We need the long rear board of a shop counter's plinth, 30 a year. It ties the plinth together and stands in view on the assistants' side, in a dry shop with dark polished joinery.

Measure from its outer face, mid-length and the floor.
- Two end boards, 22 mm thick and 128 high, have their outer faces at ±1075. They reach to 14 mm from the datum face.
- Four bearers, 22 thick and 151 high, are centred at ±325 and ±975 and reach equally far.
- A ledge crosses each end: underside at 128, top at 163, inner edge at ±1010, with its lower inner edge rounded to 4 mm.
- A 12 mm deck has its top at 163 and its rear edge about 15 mm from the datum face.
- A door track, 50 wide, lies on top at 163, over this board and the deck.

Each ledge brings down up to 350 N from a corner post.

The board has to locate ten neighbours and carry two post loads, so I make it one length of mahogany, 2150 x 163 x 22 mm, with the grain lengthwise. It is sawn, then routed from both faces.

The inner face has 8 mm deep housings, which leave the 14 mm that the end boards and bearers reach to. Those for the bearers are 22.2 mm wide, for a glue fit. The end boards sit in open rebates at the board's ends. A rebate 8 deep and 12 high takes the deck, so its top comes level with the board and the track lies flat on both.

Each top corner is notched 65 x 35 mm for a ledge. The notch keeps a 4 mm inside radius, which the router leaves anyway and the ledge's rounded edge fits. Bearing there is low, even without the 22 x 8 mm that the end board's rebate takes: 350 N / (65 x 22 - 22 x 8) = 0.28 MPa.

The outer face also has an upright break, 28 wide and 4 deep, at 538 mm from the middle.

The model, in CadQuery:

```python
"""Plinth back."""

import cadquery as cq

LENGTH = 2250
HL = LENGTH / 2
FIT = 0.2
PLY = 12  # deck
BOARD, PLINTH_IN, PLINTH_H, DECK_Z = 22, 50, 128, 163
HOUSING = 8  # depth of rebates and housings
BEARERS = [-975, -325, 325, 975]
BREAK_AT, BREAK_W, BREAK_DEPTH = -538, 28, 4
LEDGE_H = DECK_Z - PLINTH_H
NOTCH_R = 4  # the ledge's hidden edge suits the cutter
POST_IN = 72
POST_T = 43
POST_BACK = POST_IN + POST_T
PLINTH_L = LENGTH - 2 * PLINTH_IN
SIDES = (-1, 1)
ON_FLOOR = (True, False, False)


def plinth_side(inset, height):
    """A long plinth board, rebated for the ends and housed for the bearers."""
    side = cq.Workplane("XY", origin=(0, inset, 0)).box(
        PLINTH_L, BOARD, height, centered=ON_FLOOR
    )
    inner = cq.Workplane("XY", origin=(0, inset + BOARD - HOUSING, 0))
    rebates = inner.pushPoints([(k * (PLINTH_L - BOARD) / 2, 0) for k in SIDES]).box(
        BOARD, HOUSING, height, centered=ON_FLOOR
    )
    housings = inner.pushPoints([(x, 0) for x in BEARERS]).box(
        BOARD + FIT, HOUSING, height, centered=ON_FLOOR
    )
    return side.cut(rebates).cut(housings)


# seats of the end ledges
seats = (
    cq.Workplane("XZ")
    .pushPoints([(k * HL, DECK_Z) for k in SIDES])
    .rect(2 * POST_BACK, 2 * LEDGE_H)
    .extrude(-BOARD)
    .edges("|Y")
    .fillet(NOTCH_R)
)

deck_rebate = cq.Workplane("XY", origin=(0, BOARD - HOUSING, DECK_Z - PLY)).box(
    PLINTH_L, HOUSING, PLY, centered=ON_FLOOR
)

break_groove = cq.Workplane("XY", origin=(BREAK_AT, 0, 0)).box(
    BREAK_W, BREAK_DEPTH, DECK_Z, centered=ON_FLOOR
)

result = plinth_side(0, DECK_Z).cut(seats).cut(deck_rebate).cut(break_groove)
```
